- Guards six push buttons on the base of a welding robot. Each button frees the brake of one joint, so a leaning hand or a dropped tool must not press one, while a fingertip must.
- Datum: the middle of the button row, on the base's flat roof.
- Buttons: in one line at 16 mm pitch, from −40 to +40 mm. Their tops lie 1 mm below the roof, in a window 20 mm wide and 102 mm long. They are live only while a key switch is held.
- A 1 mm rubber membrane lies between roof and panel and must be pressed down all round the window.
- The roof has four M4 threads at ±19 mm across and ±48 mm along.
- Flat roof available: 60 × 125 mm.
- Surroundings: welding spatter, dust, splashes, boots.
- 400 a year.

A finger has to get in where a palm cannot, so the guard is a plate with one hole per button. Holes of 14 mm admit a fingertip and leave 2 mm of metal between neighbours at the 16 mm pitch. That web is as wide as the sheet is thick.

A hole that admits a fingertip also admits a screwdriver or hex key that falls end-on, so against tools slimmer than 14 mm the plate misses the brief. There the key switch is the guard: unless it is held, a pressed button frees no brake. While it is held, tools must be kept away from above the panel. No plate with open finger holes can do better, so the lead engineer must decide whether the key switch and this rule are enough, or a lid must cover the holes until a button is needed.

The plate is 2 mm mild steel, which stands up to boots and spatter and sets the finger back from the membrane. It is flat, so laser cutting makes the whole shape in one pass without tooling, and paint keeps off rust.

At 52 × 112 mm it overlaps the window by 16 mm at each side and 5 mm at each end, which gives the membrane a closed rim to seal on. Four of the 4.5 mm holes match the roof's four M4 threads. But four screws do not press that rim down all round: over the 96 mm between them the plate bows by 0.2 mm under only 1 N per mm of length, and 0.2 mm is all that the membrane is squeezed. So the panel has two more 4.5 mm holes, at ±19 mm across and 0 mm along. Screws there halve the span, which cuts the bow under the same load to a sixteenth, about 0.01 mm. The membrane's designer is asked for the same two holes, and the base's designer for two more M4 threads in the roof under them. Corners are rounded to 5 mm because hands pass over them.

The model, in CadQuery:

```python
"""Brake panel. Its finger holes guard the six brake release buttons.
z = 0 is its underside, which lies on the squeezed membrane, 0.8 mm above the roof."""

import cadquery as cq

CLEAR = {3: 3.4, 4: 4.5, 5: 5.5, 6: 6.6, 8: 9, 10: 11}  # clearance holes, ISO 273


def corners(length, width, centre=(0, 0)):
    return [(centre[0] + i * length / 2, centre[1] + j * width / 2) for i in (-1, 1) for j in (-1, 1)]


BUTTONS = [(0, 16 * (k - 2.5)) for k in range(6)]
BUTTON_HOLE = 14
PANEL = (52, 112, 2)
PANEL_SCREWS = corners(38, 96) + [(-19, 0), (19, 0)]  # the middle pair keeps the long sides pressed on the membrane

panel = (
    cq.Workplane("XY")
    .box(*PANEL, centered=(True, True, False))
    .edges("|Z")
    .fillet(5)
)
panel = panel.cut(cq.Workplane("XY").pushPoints(BUTTONS).circle(BUTTON_HOLE / 2).extrude(PANEL[2]))
panel = panel.cut(cq.Workplane("XY").pushPoints(PANEL_SCREWS).circle(CLEAR[4] / 2).extrude(PANEL[2]))

result = panel
```
